The right shoulder of a therapy robot needs end stops that work without power.

Datum: the shoulder axis, with z = 0 on top of the metal deck, +x to the robot's right and −y toward the patient.
- A Ø35 shaft rises through a Ø41 hole in the deck. It has two opposite lugs, 9 mm wide, out to radius 22, from z = 0.5 to 8.5. They point along the link.
- Stop the link 3° behind +x and 98° forward of it, toward −y.
- Stop torque: 12 N·m.
- The link's hub turns above, from z = 12.
- M3 screws come up through the deck at (±20, ±24.5) and stand 5 mm out.
- Keep clear of Ø5.7 screw heads at (±27, 23) and a cover from y = 29.
- The block goes on from above, over the shaft. The deck may reach 70 °C.
- 20 a year.

The warm deck rules out PETG, so I print the block in ASA with six walls, top face down. The pockets then open upward on the printer and, in use, downward, so the block drops over the lugs.

The block is 48 × 57 × 11 mm, which leaves 1 mm under the hub and just clears the screw heads. A Ø40.7 spigot, 2 mm long, centres it in the deck. The Ø37 bore clears the shaft by 1 mm.

Each pocket reaches radius 22.4 and ends in flat faces parallel to the lug's flanks, so they meet over their full area. At 12 N·m each lug presses with about 300 N on 3.6 × 8 mm, or 11 MPa, which ASA bears. A 2 mm roof closes the pockets.

Four heat-set M3 inserts take the screws. Two slim ribs stand on the front face.

The part in FreeCAD (millimetres):

```python
"""Right stop block. The step under the hub. The shaft's lugs run in its two pockets and meet their ends.
Heights here count from the table, but STOP_Z from the shaft's foot at SHAFT_Z. The deck's top, z = 0 in the brief, lies at z = 69."""

import math
import FreeCAD as App
import Part
from FreeCAD import Vector

SHOULDER_LIMITS = (0, 95)  # forward from the sideways axis, kept by the controller
OVERTRAVEL = 3  # degrees past those limits to the stops, at which the zero is taken too
M3_INSERT = (4, 6, 8)
LEAD_IN = 0.4
END_GAP = 0.5
DECK_Z, DECK_T = 64, 5
DECK_TOP = DECK_Z + DECK_T
STEP_W, STEP_L, STEP_TOP = 48, 57, 80
STEP_RIB_X, STEP_RIB = 15, (2, 0.8)
STEP_SCREWS = [(x, y) for y in (-24.5, 24.5) for x in (-20, 20)]
STEP_BORE, SPIGOT_D, SPIGOT_L, SPIGOT_PLAY = 37, 41, 2, 0.3
HORN_T = 1
REGISTER_DEPTH = 1
SERVO_Z = DECK_Z + REGISTER_DEPTH
SHAFT_Z = SERVO_Z + HORN_T
STOP_R = 22
STOP_W = 9
STOP_Z = (3.5, 11.5)
EDGE = 1
UP = Vector(0, 0, 1)


def polar(r, angle, about=Vector(0, 0, 0)):
    a = math.radians(angle)
    return about + Vector(r * math.cos(a), r * math.sin(a), 0)


def block(x0, x1, y0, y1, z0, z1, r=0):
    """An upright block with corners of radius r."""
    box = Part.makeBox(x1 - x0, y1 - y0, z1 - z0, Vector(x0, y0, z0))
    if r:
        middle = (z0 + z1) / 2
        box = box.makeFillet(r, [e for e in box.Edges if abs(e.CenterOfMass.z - middle) < 0.01])
    return box


def post(x, y, d, z0, z1):
    return Part.makeCylinder(d / 2, z1 - z0, Vector(x, y, z0))


first, last = -SHOULDER_LIMITS[1] - OVERTRAVEL, OVERTRAVEL - SHOULDER_LIMITS[0]
foot = DECK_TOP - SPIGOT_L

step = block(-STEP_W / 2, STEP_W / 2, -STEP_L / 2, STEP_L / 2, DECK_TOP, STEP_TOP, EDGE)
step = step.makeChamfer(EDGE / 2, [e for e in step.Edges if abs(e.CenterOfMass.z - STEP_TOP) < 0.01])
ribs = [
    block(x - STEP_RIB[0] / 2, x + STEP_RIB[0] / 2, -STEP_L / 2 - STEP_RIB[1], -STEP_L / 2, DECK_TOP, STEP_TOP - EDGE)
    for x in (-STEP_RIB_X, STEP_RIB_X)
]
spigot = post(0, 0, SPIGOT_D - SPIGOT_PLAY, foot, DECK_TOP)
spigot = spigot.makeChamfer(LEAD_IN, [e for e in spigot.Edges if abs(e.CenterOfMass.z - foot) < 0.01])
step = step.multiFuse(ribs + [spigot]).removeSplitter()
step = step.cut(post(0, 0, STEP_BORE, foot, STEP_TOP))

# The pockets for the lugs
pocket_top = SHAFT_Z + STOP_Z[1] + END_GAP
start, end = polar(STOP_W / 2, first - 90), polar(STOP_W / 2, last + 90)
outline = Part.makePolygon([
    start,
    polar(STEP_W, first, start),
    polar(STEP_W, (first + last) / 2),
    polar(STEP_W, last, end),
    end,
    start,
])
sector = Part.Face(outline).extrude(Vector(0, 0, pocket_top - foot)).translated(Vector(0, 0, foot))
# turned so that the cylinder's seam lies clear of the pocket
disc = post(0, 0, 2 * (STOP_R + LEAD_IN), foot, pocket_top).rotated(Vector(0, 0, 0), UP, 45)
pocket = sector.common(disc)
for turn in (0, 180):
    step = step.cut(pocket.rotated(Vector(0, 0, 0), UP, turn))

for x, y in STEP_SCREWS:
    step = step.cut(post(x, y, M3_INSERT[0], DECK_TOP, DECK_TOP + M3_INSERT[2]))

result = step.removeSplitter()
Part.show(result)
```
